In a small peristaltic pump, four rollers press a soft tube against this part. Measure from the pump's axis, y up.
- Rollers: 7 mm wide, rims on a radius of 33.4 mm, turning both ways. They need 0.5 mm free on each side, between the flat layers behind and in front of this part.
- Tube: 4 mm outside, 2 mm bore. It must be squeezed to 80% of its two walls.
- Four 5 mm sleeves at (±40, 0) and (±22.25, −33.24) locate it and enter from behind.
- A guide block fills the top quarter, between 45 and 135 degrees, and feeds the tube in and out there. Its sides run out to (±30, 30), then step to x ±32.5 and go straight up.
- Each roller presses outward with about 25 N, up to three at once.
- The tube must be visible from outside. One is needed a year.

Two sizes follow from the rollers. The thickness is 7 + 2 × 0.5 = 8 mm. The two tube walls measure 2 mm, so the gap is 1.6 mm and the bore is 2 × (33.4 + 1.6) = 70 mm.

Clear acrylic shows the tube and carries 25 N easily. A laser cuts the blank from thicker sheet, with stock left in the bore. Thickness, bore and sleeve holes are then milled in one clamping, because 0.1 mm on the bore's radius changes the squeeze by 5 points.

The outline is a hexagon with 7 mm corner radii, 84 mm over its flats. It leaves 2.5 mm between each sleeve and the bore. The top is open for the guide block, with a 0.3 mm seam. Both ends of the bore are rounded to 1 mm, where the tube runs on and off. The sleeve holes have a small lead-in behind.

The part in FreeCAD (millimetres):

```python
"""Track."""

import FreeCAD as App
import Part
from FreeCAD import Vector
from math import cos, radians, sin, sqrt

LEAD_IN = 0.3
SEAM = 0.3  # between neighbouring laser-cut pieces
TRACK_T = 8
HEX_CORNER, HEX_FLAT, HEX_HALF_SIDE, HEX_ROUND = 48, 42, 25, 7
TRACK_BORE = 70
TRACK_ENTRY_R = 1  # where the tube runs onto the track
SCREW_CIRCLE, SCREW_PAIR = 80, 44.5
SCREW_X = SCREW_PAIR / 2
SCREW_Y = sqrt((SCREW_CIRCLE / 2) ** 2 - SCREW_X**2)
HOUSING_SCREWS = [(-SCREW_CIRCLE / 2, 0), (-SCREW_X, -SCREW_Y), (SCREW_X, -SCREW_Y), (SCREW_CIRCLE / 2, 0)]
SLEEVE_D = 5
BLOCK_W, BLOCK_TOP, BLOCK_FOOT = 65, 53, 30


def polar(r, angle, z=0):
    return Vector(r * cos(radians(angle)), r * sin(radians(angle)), z)


def near(edges, points):
    return [min(edges, key=lambda e: (e.CenterOfMass - p).Length) for p in points]


def prism(points, thickness):
    corners = [Vector(x, y, 0) for x, y in points]
    return Part.Face(Part.makePolygon(corners + corners[:1])).extrude(Vector(0, 0, thickness))


def hexagon(thickness):
    half = [(HEX_HALF_SIDE, -HEX_FLAT), (HEX_CORNER, 0), (HEX_HALF_SIDE, HEX_FLAT)]
    points = half + [(-x, -y) for x, y in half]
    body = prism(points, thickness)
    corners = near(body.Edges, [Vector(x, y, thickness / 2) for x, y in points])
    return body.makeFillet(HEX_ROUND, corners)


def block_sector(thickness):
    """The quarter of the housing that the guide block takes, up to the top edge."""
    # SEAM wider all round; the flanks run at 45 degrees
    foot = BLOCK_FOOT - SEAM
    side = BLOCK_W / 2 + SEAM
    apex = -SEAM * sqrt(2)
    half = [(foot - apex, foot), (side, foot), (side, BLOCK_TOP + SEAM)]
    return prism([(0, apex)] + half + [(-x, y) for x, y in reversed(half)], thickness)


def ring(bore, thickness):
    """A housing layer: the hexagon, open where the guide block sits."""
    body = hexagon(thickness).cut(block_sector(thickness))
    return body.cut(Part.makeCylinder(bore / 2, thickness))


def track(thickness, bore=TRACK_BORE):
    body = ring(bore, thickness)
    entries = near(body.Edges, [polar(bore / 2, 45, thickness / 2), polar(bore / 2, 135, thickness / 2)])
    return body.makeFillet(TRACK_ENTRY_R, entries)


layer = track(TRACK_T)
for x, y in HOUSING_SCREWS:
    layer = layer.cut(Part.makeCylinder(SLEEVE_D / 2, TRACK_T, Vector(x, y, 0)))
    layer = layer.cut(Part.makeCone(SLEEVE_D / 2 + LEAD_IN, SLEEVE_D / 2, LEAD_IN, Vector(x, y, 0)))

result = layer
Part.show(result)
```
